The second data port of a server drive needs three ground blades, 1.5 million a year, that meet the backplane's springs ahead of the signal blades between them. Each lies in a plastic groove 0.54 mm wide and 0.2 mm deep, with its tip 0.1 mm from the drive's end, and is loaded from behind through a closed slot in a bar that spans 4.6 to 6.9 mm from that end. The solder face of the circuit board begins at 7.15 mm, level with the blade's sliding face, and neighbours stand at 0.8 mm pitch.

Since the sliding face and the solder face are level, the contact can stay flat: one blanked outline in 0.2 mm copper-iron C194 strip, with no bend to hold to size. Gold over nickel protects the blade and lets the leg take solder.

The blade is 0.5 mm wide, which leaves 0.02 mm a side in its groove, and its tip is chamfered so that it enters the slot cleanly. Barbs of 0.07 mm a side bite 0.05 mm into the plastic inside the bar.

At the bar's rear face the strip steps down to a 0.3 mm leg. The two 0.1 mm shoulders are where the tool pushes, and the narrow leg leaves 0.5 mm to the next one, against solder bridges. The leg ends 10.6 mm from the drive's end, so more than 3 mm of it lies along the board.

The part in FreeCAD (millimetres):

```python
"""Long fine contact."""

import FreeCAD as App
import Part
from FreeCAD import Vector

ROOT_Y = 4.6
BACK_Y = 6.9
STRIP = 0.2
FINE = 0.5
FINE_LEG = 0.3
LONG_Y = 0.1
BARB, BARB_L, TAIL_Y = 0.07, 0.8, 10.6
TIP_LEAD = 0.1


def contact_outline(width, tip):
    """Chamfered blade, barbs, shoulders to press it in by, and solder leg, from the tip along one edge and back along the other."""
    half, leg, barb = width / 2, FINE_LEG / 2, (ROOT_Y + BACK_Y + BARB_L) / 2
    edge = [(half - TIP_LEAD, tip), (half, tip + 2 * TIP_LEAD), (half, barb - BARB_L), (half + BARB, barb), (half, barb),
            (half, BACK_Y), (leg, BACK_Y), (leg, TAIL_Y)]
    return edge + [(-x, y) for x, y in reversed(edge)]


width = FINE
tip = LONG_Y

points = [Vector(x, y, 0) for x, y in contact_outline(width, tip)]
contact = Part.Face(Part.makePolygon(points + points[:1])).extrude(Vector(0, 0, STRIP))

result = contact
Part.show(result)
```
